A dosing pump pushes slurry out of a steel barrel. Design the piston and its rod, which the user lifts out with the barrel and washes after each run.

Depths are from the barrel's mouth.
- Barrel: honed bore of 28 mm with a flat floor at 106 mm. The mouth tapers from 29 mm over the first 1.4 mm.
- A force sensor pushes the rod's outer end. Its face travels 98 mm and stops 6.5 mm short of the mouth, where the piston must touch the floor.
- With the sensor fully back, the seals must still be in the straight bore.
- For suck-back, a plate stands 3.3 mm in front of the sensor's face and moves with it. It is open at the top, with a 12 mm round recess, 11.3 mm wide at its mouth, into which the rod is laid.
- Loads: 370 N push (6 bar), about 60 N pull.
- NMP slurry.
- 60 a year.

I turn button, rod and piston in one piece from 316L, so there is no joint to trap slurry. The overall length follows from the barrel: 106 + 6.5 = 112.5 mm.

The piston is 8 mm long, so it is just inside the mouth when drawn fully back. It is 27.8 mm in diameter and doesn't touch the barrel; two O-rings of 1.5 mm cord guide and seal it. Their grooves are 25.5 mm in diameter, which squeezes the cord from 1.5 to 1.25 mm, or 17 %. They are 2 mm wide and start 1.5 mm from the piston's rear edge, so the rear ring stays clear of the 1.4 mm taper.

The rod is 11 mm thick, to lie in the 12 mm recess. At 370 N it sees 3.9 MPa. The button is 22 mm across and 3 mm thick, with 0.3 mm of play behind the plate. Its edges are chamfered 1 mm, so it drops into that gap.

The model, in CadQuery:

```python
"""Plunger. Button, rod and piston, which rides on its two O-rings.

z runs from the button's outer face, on the sensor, to the piston's front.
PUSHER_X and BARREL_X are places along the pump, with FEED_LEFT still to push.
"""

import cadquery as cq

PUSHER_X = 77
PUSHER_L = 36
BARREL_X = 135
PISTON_L = 8
BUTTON_T = 3
PLUNGER_D = 11
BUTTON_D = 22
BUTTON_EDGE = 1
PISTON_D = 27.8
PISTON_GROOVE = (25.5, 2)
PISTON_SEAL_PITCH = 3
CELL_CROWN = 0.5
FEED_STROKE = 98
FEED_LEFT = 15
BARREL_FLOOR = FEED_STROKE + PISTON_L  # from the barrel's mouth
PUSHER_FACE = PUSHER_X + PUSHER_L
BUTTON_X = PUSHER_FACE + CELL_CROWN
PLUNGER_L = BARREL_X + BARREL_FLOOR - FEED_LEFT - BUTTON_X


def row(pitch, count, middle=0):
    return [middle + pitch * (k - (count - 1) / 2) for k in range(count)]


PISTON_SEAL_Z = row(PISTON_SEAL_PITCH, 2, PLUNGER_L - PISTON_L / 2)


def about(width, middle=0):
    return middle - width / 2, middle + width / 2


def turned(profile):
    """Revolves corners (diameter, z) about the z axis."""
    return (
        cq.Workplane("XZ")
        .polyline([(d / 2, z) for d, z in profile])
        .close()
        .revolve(360, (0, 0, 0), (0, 1, 0))
    )


(root, width), rim = PISTON_GROOVE, BUTTON_D - 2 * BUTTON_EDGE
button = [(0, 0), (rim, 0), (BUTTON_D, BUTTON_EDGE), (BUTTON_D, BUTTON_T - BUTTON_EDGE), (rim, BUTTON_T), (PLUNGER_D, BUTTON_T)]
grooves = [corner for near, far in (about(width, z) for z in PISTON_SEAL_Z) for corner in ((PISTON_D, near), (root, near), (root, far), (PISTON_D, far))]
plunger = turned([*button, (PLUNGER_D, PLUNGER_L - PISTON_L), (PISTON_D, PLUNGER_L - PISTON_L), *grooves, (PISTON_D, PLUNGER_L), (0, PLUNGER_L)])

result = plunger
```
